- 500 a year are needed of a cover for the front end of an aluminium channel. Inside is a mains-fed magnet, so fingers must stay out.
- The channel is 74 mm wide and 37 mm deep inside.
- Its floor has two 4.5 mm holes for M4 bolts, 11 mm behind the open end and 20 mm either side of centre. Nuts with 8 mm washers sit on the cover's side.
- A deck shakes 4 mm above the channel's rim and must not be touched.
- A 4 mm plug enters through the side wall, 19.5 mm behind the end and 3.5 mm above the floor. Its path stays free.
- The cover is part of the earthed housing. It sees only knocks by hand.

An angle closes the end and bolts to the floor in one piece. It is laser-cut from 2 mm 5052-H32 sheet and bent once. This alloy takes an inside radius of one thickness, 2 mm, where hard 6061 could crack.

The upright face is 73 mm wide, which leaves 0.5 mm at each side of the channel, and 37 mm high, flush with the rim and so 4 mm below the moving deck.

The flange reaches 17 mm back. The antistatic plug starts at 17.5 mm, so it passes behind the flange's edge. The two 4.5 mm holes lie 11 mm from the face. An 8 mm washer there ends 3 mm short of the bend's inner radius and sits flat, which the earth contact needs.

The model, in FreeCAD:

```python
"""Front plate."""

import math

import FreeCAD as App
import Part
from FreeCAD import Vector

CLEAR = {3: 3.4, 4: 4.5, 6: 6.6}  # clearance holes by thread
BODY_H = 40
BODY_T = 3
END_W = 73
END_T = 2
END_FLANGE = 17
END_HOLE = 11
BOLT_Y = 20
END_H = BODY_H - BODY_T
FRONT_BOLTS = [(-END_HOLE, y) for y in (-BOLT_Y, BOLT_Y)]


def point(x, z):
    """A point of the section, on the plate's low y end."""
    return Vector(x, -END_W / 2, z)


# Both bend radii share one centre, at (-bend, bend)
bend = 2 * END_T
outer_mid = bend * (1 - math.sqrt(0.5))
inner_mid = bend - END_T * math.sqrt(0.5)

section = Part.Wire([
    Part.makeLine(point(0, bend), point(0, END_H)),
    Part.makeLine(point(0, END_H), point(-END_T, END_H)),
    Part.makeLine(point(-END_T, END_H), point(-END_T, bend)),
    Part.Arc(point(-END_T, bend), point(-inner_mid, inner_mid), point(-bend, END_T)).toShape(),
    Part.makeLine(point(-bend, END_T), point(-END_FLANGE, END_T)),
    Part.makeLine(point(-END_FLANGE, END_T), point(-END_FLANGE, 0)),
    Part.makeLine(point(-END_FLANGE, 0), point(-bend, 0)),
    Part.Arc(point(-bend, 0), point(-outer_mid, outer_mid), point(0, bend)).toShape(),
])
plate = Part.Face(section).extrude(Vector(0, END_W, 0))

for x, y in FRONT_BOLTS:
    plate = plate.cut(Part.makeCylinder(CLEAR[4] / 2, END_T + 2, Vector(x, y, -1)))

result = plate
Part.show(result)
```
